Each side of our quadcopter carries a 1.5 kg battery slung under two arms. Design the part that holds it and also braces those arms against each other.

Put the datum at the part's middle, x fore and aft, y outward. The arms cross at ±45 degrees and diverge outward. Each offers two M3 through-holes on its centre line: at x ±117.5, y -8.5 and at x ±134.5, y +8.5 mm. The part lies flat on their undersides.

The pack is up to 170 x 50 mm and is held by two straps, each up to 40 mm wide. It hangs below, and at 3 g it pulls 45 N downward. Straps must not chafe. Expect wet grass and hard landings. Light weight counts. 800 a year.

I use a flat strut, routed from 4 mm carbon-epoxy sheet. It is light, stiff in its own plane for bracing and unaffected by wet.

With all 45 N at the middle of the 235 mm between inner screws, the moment is 2,644 N mm. The narrowest middle section, 33 x 4 mm, then sees 30 MPa, which is low for this sheet.

The ends are cut at 45 degrees, parallel to the arms. Their corners are rounded at 4 mm about the screw centres, so each 3.2 mm hole keeps 2.4 mm of wall. Overall length is 277 mm.

Four slots, 42 x 5 mm, take the straps in pairs 94 mm apart. Each strap passes over the 28.5 mm web between its two slots, so the pack hangs from the web. The tray is 44 mm wide there and 25 mm at the ends. All edges are broken 0.3 mm on both faces to spare the straps.

The model, in FreeCAD:

```python
"""Battery tray."""

import math
import FreeCAD as App
import Part
from FreeCAD import Vector

TRAY_T = 4
EDGE_BREAK = 0.3
M3_CLEAR = 3.2
TRAY_Y, TRAY_SCREW_SPREAD, TRAY_END_R = 126, 17, 4
TRAY_SCREWS = [(TRAY_Y + y, y) for y in (-TRAY_SCREW_SPREAD / 2, TRAY_SCREW_SPREAD / 2)]
TRAY_W, TRAY_WAIST_W = 44, 33
TRAY_END_W = TRAY_SCREW_SPREAD + 2 * TRAY_END_R
TRAY_SIDE = [(17, TRAY_WAIST_W / 2, 8), (25, TRAY_W / 2, 8), (73, TRAY_W / 2, 15), (93, TRAY_END_W / 2, 20)]
STRAP_SLOT, STRAP_PITCH = (42, 5), (94, 33.5)


def both_ends(corners):
    """Corners on the +x side, followed by their mirror images."""
    return [*corners, *((-x, y, r) for x, y, r in reversed(corners))]


def rounded(corners):
    """A face through the corners (x, y, radius)."""
    points = [Vector(x, y, 0) for x, y, _ in corners]
    arcs = []
    for i, (_, _, radius) in enumerate(corners):
        corner = points[i]
        back = (points[i - 1] - corner).normalize()
        ahead = (points[(i + 1) % len(points)] - corner).normalize()
        half = back.getAngle(ahead) / 2
        setback = radius / math.tan(half)
        middle = (back + ahead).normalize() * (radius / math.sin(half) - radius)
        arcs.append((corner + back * setback, corner + middle, corner + ahead * setback))
    edges = []
    for i, arc in enumerate(arcs):
        edges.append(Part.Arc(*arc).toShape())
        edges.append(Part.LineSegment(arc[2], arcs[(i + 1) % len(arcs)][0]).toShape())
    return Part.Face(Part.Wire(edges))


def slot(x, y, length, width):
    """A face with round ends, centred on (x, y)."""
    r = width / 2
    dx = length / 2 - r
    a, b = Vector(x - dx, y - r, 0), Vector(x + dx, y - r, 0)
    c, d = Vector(x + dx, y + r, 0), Vector(x - dx, y + r, 0)
    return Part.Face(Part.Wire([
        Part.LineSegment(a, b).toShape(),
        Part.Arc(b, Vector(x + length / 2, y, 0), c).toShape(),
        Part.LineSegment(c, d).toShape(),
        Part.Arc(d, Vector(x - length / 2, y, 0), a).toShape(),
    ]))


TRAY_HOLES = [(end * x, y) for x, y in TRAY_SCREWS for end in (1, -1)]

end_x = TRAY_Y + TRAY_END_R / math.cos(math.radians(45))
end = [(end_x + y, y, TRAY_END_R) for y in (TRAY_END_W / 2, -TRAY_END_W / 2)]
outline = rounded(both_ends([*TRAY_SIDE, *end, *((x, -y, r) for x, y, r in reversed(TRAY_SIDE))]))
tray = outline.extrude(Vector(0, 0, TRAY_T))
for x in (-STRAP_PITCH[0] / 2, STRAP_PITCH[0] / 2):
    for y in (-STRAP_PITCH[1] / 2, STRAP_PITCH[1] / 2):
        tray = tray.cut(slot(x, y, *STRAP_SLOT).extrude(Vector(0, 0, TRAY_T)))
for x, y in TRAY_HOLES:
    tray = tray.cut(Part.makeCylinder(M3_CLEAR / 2, TRAY_T, Vector(x, y, 0)))
# all edges of the top and bottom faces
rims = [e for e in tray.Edges if abs(e.CenterOfMass.z - TRAY_T / 2) > TRAY_T / 4]
tray = tray.makeChamfer(EDGE_BREAK, rims)

result = tray
Part.show(result)
```
